This rib closes the right end of the centre wing on a 10 kg survey aircraft, where the outer panel plugs on. Measure from the leading edge and the flat underside. The wing section has a 260 mm chord and is 30.4 mm deep. The wing's core ends square, 8 mm inboard of the joint line at the underside. From that line the joint face leans inboard by 3.9° as it rises. A 20 mm square spar passes through, flush with the underside, centred 105 mm aft. Two things enter square to the leaning face: the panel's 6 mm dowel, 7 long, 185 aft and 8 up, and an 8 mm round socket, 125 aft and 7 up, with its mouth 0.8 mm short of the joint face. The spar takes the bending. Twist puts up to 50 N on the dowel. Panels come off after each day's flying. 30 a year.

The rib has one leaning face, two holes square to that face and a spar slot square to the other. Printed in PA12 powder, all of them come out in one piece without angled set-ups or a tool, which suits 30 a year.

The outer face stands 0.8 mm back from the joint, level with the socket's mouth, so the rib never holds the panel off. That leaves 7.2 mm of thickness at the underside and 5.1 mm at the crest. The dowel hole is 6.3 mm, loose enough to push together by hand. At 50 N the dowel bears on about 6 × 5.6 mm, or 1.5 MPa, which nylon takes easily. The spar slot is 20.4 mm wide, 20.2 mm high and open below, because the spar lies flush there. A powder print strays by about 0.2 mm, so a slot 20.1 mm wide, with only 0.05 mm a side, could jam on the spar. At 20.4 mm, a print that comes out 0.2 mm tight still leaves 0.1 mm a side for glue. At worst the slot's top just touches the spar, which still lies flush, and the sides hold the glue. The same stray could close an 8.2 mm socket hole to 8.0 mm, the socket's own size, so that hole is 8.4 mm. In its slot the rib can sit 0.2 mm off, more than the dowel hole's 0.15 mm a side, so it is glued on with the panel plugged in and the dowel in its hole.

Three pockets, 3.5 mm deep from the inner face, save weight and leave at least 2 mm of web. Paint matches it to the wing.

CAD program (build123d, mm):

```python
"""Right centre rib."""

from build123d import *

CHORD = 260
DIHEDRAL = 3.9
NOSE_HEIGHT, THICKNESS, CREST, FLAT_FROM, WEDGE_FROM = 0.035, 0.117, 0.31, 0.22, 0.6  # flat-bottomed section, in chords
TRAILING_EDGE, WEDGE_SLOPE = 1, 0.2
CENTRE_RIB = 8
PANEL_SEAM = 0.8
GLUE, PRINT_SEAT = 0.1, 0.4  # bond line, across: between milled faces, and in a powder print, which strays by 0.2
SPAR = 20
SPAR_Y = 105
DOWEL, DOWEL_Y, DOWEL_Z = 6, 185, 8
DUCT_Y = 125
CABLE_Z = 7
PLUG = 8
FAR = 300
SUB = Mode.SUBTRACT


def block(xs, ys, zs):
    """A box between two limits on each axis."""
    limits = [sorted(pair) for pair in (xs, ys, zs)]
    return Solid.make_box(*(b - a for a, b in limits), Plane([a for a, _ in limits]))


def rod(d, start, way, length):
    """A cylinder, as a boss or a hole, from a point along a direction."""
    return Solid.make_cylinder(d / 2, length, Plane(origin=start, z_dir=way))


def foil_curves(chord):
    """Control points (y, z) of the section's lower nose, upper nose and back, from its leading edge."""
    nose, top = NOSE_HEIGHT * chord, THICKNESS * chord
    wedge = [(s * chord, TRAILING_EDGE + (1 - s) * chord * WEDGE_SLOPE) for s in (0.5, WEDGE_FROM)]
    return [
        [(FLAT_FROM * chord, 0), (0.07 * chord, 0), (0, 0.008 * chord), (0, nose)],
        [(0, nose), (0, 0.075 * chord), (0.12 * chord, top), (CREST * chord, top)],
        [(CREST * chord, top), (0.42 * chord, top), *wedge],
    ]


def foil(chord, x=0, y=0, z=0):
    """The section of wing and stabilizer across x, with its leading edge at y and its underside at z."""
    curves = [[Vector(x, y + a, z + b) for a, b in curve] for curve in foil_curves(chord)]
    tail = [curves[2][-1], Vector(x, y + chord, z + TRAILING_EDGE), Vector(x, y + chord, z), curves[0][0]]
    return Wire([*(Edge.make_bezier(*curve) for curve in curves), *(Edge.make_line(a, b) for a, b in zip(tail, tail[1:]))])


def plank(chord, x0, x1):
    return Solid.extrude(Face(foil(chord, x0)), (x1 - x0, 0, 0))


def spar_slot(x0, x1, y=SPAR_Y, size=SPAR, play=GLUE):
    return block((x0, x1), (y - (size + play) / 2, y + (size + play) / 2), (-1, size + play / 2))


CENTRE_RIB_POCKETS = [((20, 38), (6, 18)), ((42, 88), (4, 24)), ((136, 174), (3, 15))]  # lightening


def make_left_centre_rib():
    with BuildPart() as rib:  # its outer face leans by the dihedral
        add(plank(CHORD, -CENTRE_RIB, 0))
        lean = Rot(0, -DIHEDRAL, 0)
        add(lean * block((-PANEL_SEAM, 20), (-1, FAR), (-10, 50)), mode=SUB)
        add(spar_slot(-10, 10, play=PRINT_SEAT), mode=SUB)
        add(lean * rod(DOWEL + 0.3, (1, DOWEL_Y, DOWEL_Z), (-1, 0, 0), 12), mode=SUB)
        add(lean * rod(PLUG + PRINT_SEAT, (1, DUCT_Y, CABLE_Z), (-1, 0, 0), 12), mode=SUB)
        add([block((-CENTRE_RIB - 1, -4.5), ys, zs) for ys, zs in CENTRE_RIB_POCKETS], mode=SUB)
    return rib.part


part = make_left_centre_rib()

with BuildPart() as other:
    add(part)
    mirror(about=Plane.YZ, mode=Mode.REPLACE)

result = other.part
```
